A proximity switch has to see an iron finger that passes under a robot's turret, as a reference for the turret's encoder.

- Datum: the turret's axis for radii, the base's flat roof for heights.
- Finger: its outer face passes at radius 337.5, from 12 to 67 mm above the roof.
- Switch: M12 × 1, with 15 mm of thread ahead of its shoulder and 8 mm range. It points at the turret's axis.
- Roof: M6 threads at radius 402, 14 mm to each side of the radial line, and one on the line at radius 452.
- The switch's lead enters the base by a Ø14 hole on that line at radius 432, through a gland with an M12 × 1.5 thread.
- Load: the switch's 45 g, cable pull and knocks during service.
- Shop air with oil mist.
- 150 a year.

One angle does both jobs: its foot carries the gland and its upright carries the switch. It is laser-cut from 4.76 mm S235, bent once and powder coated.

The thickness comes from the threads. The switch's M12 × 1 gets nearly five turns and the gland's M12 × 1.5 about three, so no weld nuts are needed.

The upright's outer face is at radius 356.8. With 15 mm of thread ahead of it, the switch's face stands at 341.8, about 4 mm from the finger and half its range. The switch sits 46 above the roof, where its whole Ø12 face looks at iron.

The foot runs from radius 352 to 462 and is 50 wide, which takes in all three screws. The gland's hole lies between them, straight over the hole in the roof. The inside bend radius equals the thickness.

The part in FreeCAD (millimetres):

```python
"""Switch bracket."""

import math
import FreeCAD as App
import Part
from FreeCAD import Vector

PLATE = 4.76
M6_CLEAR = 6.6
SWITCH_GLAND = 432
SWITCH_HEIGHT = 46

SWITCH_SCREWS = [(402, -14), (402, 14), (452, 0)]
BRACKET_FOOT, BRACKET_UP, BRACKET_WIDTH = (352, 462), 66, 50

(x0, x1), t = BRACKET_FOOT, PLATE
y0 = -BRACKET_WIDTH / 2


def bend(r, start, end):
    """An arc of the bend, whose two radii share one centre."""
    c = 2 * t - r * math.sqrt(0.5)
    return Part.Arc(start, Vector(x0 + c, y0, c), end).toShape()


# Side view, from the end of the foot round to the underside
p = [
    Vector(x1, y0, 0),
    Vector(x1, y0, t),
    Vector(x0 + 2 * t, y0, t),
    Vector(x0 + t, y0, 2 * t),
    Vector(x0 + t, y0, BRACKET_UP),
    Vector(x0, y0, BRACKET_UP),
    Vector(x0, y0, 2 * t),
    Vector(x0 + 2 * t, y0, 0),
]
profile = Part.Wire([
    Part.makeLine(p[0], p[1]),
    Part.makeLine(p[1], p[2]),
    bend(t, p[2], p[3]),
    Part.makeLine(p[3], p[4]),
    Part.makeLine(p[4], p[5]),
    Part.makeLine(p[5], p[6]),
    bend(2 * t, p[6], p[7]),
    Part.makeLine(p[7], p[0]),
])
bracket = Part.Face(profile).extrude(Vector(0, BRACKET_WIDTH, 0))

holes = [Part.makeCylinder(M6_CLEAR / 2, t + 2, Vector(x, y, -1)) for x, y in SWITCH_SCREWS]
# M12 x 1.5 of EN 60423, M12 x 1 of IEC 60947-5-2
holes.append(Part.makeCylinder(12 / 2, t + 2, Vector(SWITCH_GLAND, 0, -1)))
holes.append(Part.makeCylinder(12 / 2, t + 2, Vector(x0 - 1, 0, SWITCH_HEIGHT), Vector(1, 0, 0)))

result = bracket.cut(holes)
Part.show(result)
```
